- A carrier plate slides over a table between two rails. In front of its screw drive lies an open hollow that fingers could enter; this part closes it.
- Datum: table top, middle of its front edge; y runs rearward.
- The carrier's underside passes at 33 mm height. Its front edge travels from y 7 to y 307.
- On each side, carriages come in to x ±71 and the strips on top of them to x ±68.
- At the rear stands a bearing block 127.6 wide and 30 high, from y 222 to y 236, its upper side edges rounded by 2. It has an M4 thread in each side at y 229, 20 above the table.
- Behind y 240 the space belongs to a sensor.
- A light curtain stands at the table's front edge, from 32 mm up, and stops the slide when a hand reaches through. The machine's sides are open above the table.
- It takes the press of a hand, and stray screws fall on it.
- One a machine, 40 a year.

A folded hood does this with one piece: 1.2 mm DC01 sheet, laser cut, bent and powder coated black. It has a top, a front and two sides. The rear stays open, because the bearing block closes it.

The sides stand 131 mm apart outside and leave 2.5 mm to the strips on the carriages. Inside they are 128.6 mm apart, 1 mm more than the block's width. Some 0.15 mm of powder coat takes up part of this play, and the screws draw in the rest. At 130 mm outside there would be no play, and the coat would make the apron too tight to go on. At 31.2 mm height the top rests on the block while the rims reach the table, and 1.8 mm remains under the carrier. A finger finds no gap there.

The apron runs from y 17 to the block's rear face. Behind it up to 71 mm of hollow lies open while the carrier is back, and the returning carrier can catch a finger against the block. The apron does not guard that place; from the front only the light curtain does, so the slide must never run with the curtain bridged. From the sides nothing does: a hand that comes in over the table's side edge crosses no beam. Before the machine runs, a fixed guard must close each side of the frame above the table, cut out only where the screw tracks and their cables pass. The model below lacks these side guards. One 4.5 mm hole in each side meets the block's M4 threads. Button heads there end at about x 67 and clear the carriages, and two screws free the whole apron.

CAD program (build123d, mm):

```python
"""Slide apron. Fills the room between the rails, so that the carrier's front edge meets no step in front of the bearing block. Its top is z = 0, its z points down and its y to the front; y = 0 lies 127.7 behind the table's front edge."""

from build123d import *

SIDES = (-1, 1)
X, Y, Z = Vector(1, 0, 0), Vector(0, 1, 0), Vector(0, 0, 1)
CLEAR = {3: 3.4, 4: 4.5, 5: 5.5, 6: 6.6, 8: 9, 10: 11}
TABLE_Z = 900
SHEET_T = 1.2
SHOULDER_Y = 615
SCREW_L = 380
FRONT_BLOCK_Y = SHOULDER_Y - SCREW_L - 6
FRONT_BLOCK_T = 14
FRONT_BLOCK_H = 30
APRON_W, APRON_Y, APRON_SCREW_Z = 131, (17, FRONT_BLOCK_Y + FRONT_BLOCK_T / 2 + 2 * SHEET_T), TABLE_Z + 20  # inside 1 wider than the bearing block, which leaves room for the coat
APRON_Z = TABLE_Z + FRONT_BLOCK_H + SHEET_T
CUT = Mode.SUBTRACT
UP = (Align.CENTER, Align.CENTER, Align.MIN)


def at(x=0, y=0, z=0, up=Z, along=None):
    """A place whose z points up and whose x points along."""
    return Plane((x, y, z), x_dir=along or (Y if abs(up.X) > 0.9 else X), z_dir=up).location


def block(x, y, z, mode=Mode.ADD, round_by=0):
    """A block; each size is a span, or a width about zero. round_by rounds its upright edges."""
    (x0, x1), (y0, y1), (z0, z1) = (sorted(v) if isinstance(v, tuple) else (-v / 2, v / 2) for v in (x, y, z))
    with BuildSketch(Plane.XY.offset(z0)) as plan:
        with Locations(((x0 + x1) / 2, (y0 + y1) / 2)):
            RectangleRounded(x1 - x0, y1 - y0, round_by) if round_by else Rectangle(x1 - x0, y1 - y0)
    extrude(plan.sketch, z1 - z0, mode=mode)


def barrel(d, z0, z1, places=(Location(),), mode=Mode.ADD):
    with Locations(*[p * Pos(Z=z0) for p in places]):
        Cylinder(d / 2, z1 - z0, align=UP, mode=mode)


def drilled(places, d, depth):
    barrel(d, -depth, 0, places, CUT)


def flange(edge, length, height, t):
    """A square bend of radius t with its leg. edge: x along the bend, y outward, z to its inside. Gives the edge for a return bend."""
    plane = Plane(edge)
    with BuildSketch(Plane(plane.origin, x_dir=plane.y_dir, z_dir=plane.x_dir)) as bend:
        with Locations((0, 2 * t)):
            Circle(2 * t)
            Circle(t, mode=CUT)
        Rectangle(2 * t, 2 * t, align=Align.MIN, mode=Mode.INTERSECT)
        with Locations((t, 2 * t)):
            Rectangle(t, height - 2 * t, align=Align.MIN)
    extrude(bend.sketch, length / 2, both=True)
    return edge * at(0, 2 * t, height, -Y)


def tray(w, h, rims, t):
    """A sheet on z = 0 with its rims at +y, -x, -y and +x folded up; a rim of 0 is left off."""
    block(w - 4 * t, h - 4 * t, (0, t))
    return [flange(Rot(Z=90 * k) * Pos(Y=(h, w)[k % 2] / 2 - 2 * t), (w, h)[k % 2] - 4 * t, rim, t) for k, rim in enumerate(rims) if rim]


height = APRON_Z - TABLE_Z
with BuildPart() as apron:
    tray(APRON_W, APRON_Y[1] - APRON_Y[0], [height, height, 0, height], SHEET_T)
    drilled([at(s * APRON_W / 2, sum(APRON_Y) / 2 - FRONT_BLOCK_Y, APRON_Z - APRON_SCREW_Z, X * s) for s in SIDES], CLEAR[4], SHEET_T)

result = apron.part
```
